The rope of a server lift is anchored behind a steel back plate, 6.35 mm thick, and a 24 mm hole in that plate lets a key reach the anchor bolt. Something must close the hole in service, so that fingers and loose cables stay away from the moving parts behind. It has to come off with hand tools when the rope is changed, and it carries no load. The plate is flat around the hole and may be drilled or tapped as needed. The lift works in dry rooms, and 400 are made a year.

With no load to carry, a small flat cover is all that is needed. It is 3 mm mild steel sheet, laser cut, tumbled to take off the sharp edges and powder coated.

At 70 × 40 mm it overlaps the hole by 8 mm above and below. Two 5.5 mm holes, 25 mm either side of the middle, take M5 screws into threads in the back plate, so no nut has to be held behind. The screw holes keep 10 mm of metal toward the access hole and about 7 mm toward the ends. Corners of 8 mm radius leave nothing to catch a sleeve.

The model, in CadQuery:

```python
"""Hatch."""

import cadquery as cq

T3 = 3.04
SIDES = (-1, 1)
HATCH = (70, 40)
HATCH_SCREW = 25

result = (
    cq.Workplane("XY")
    .box(HATCH[0], HATCH[1], T3)
    .edges("|Z")
    .fillet(8)
    .cut(
        cq.Workplane("XY")
        .pushPoints([(s * HATCH_SCREW, 0) for s in SIDES])
        .circle(5.5 / 2)
        .extrude(T3, both=True)
    )
)
```
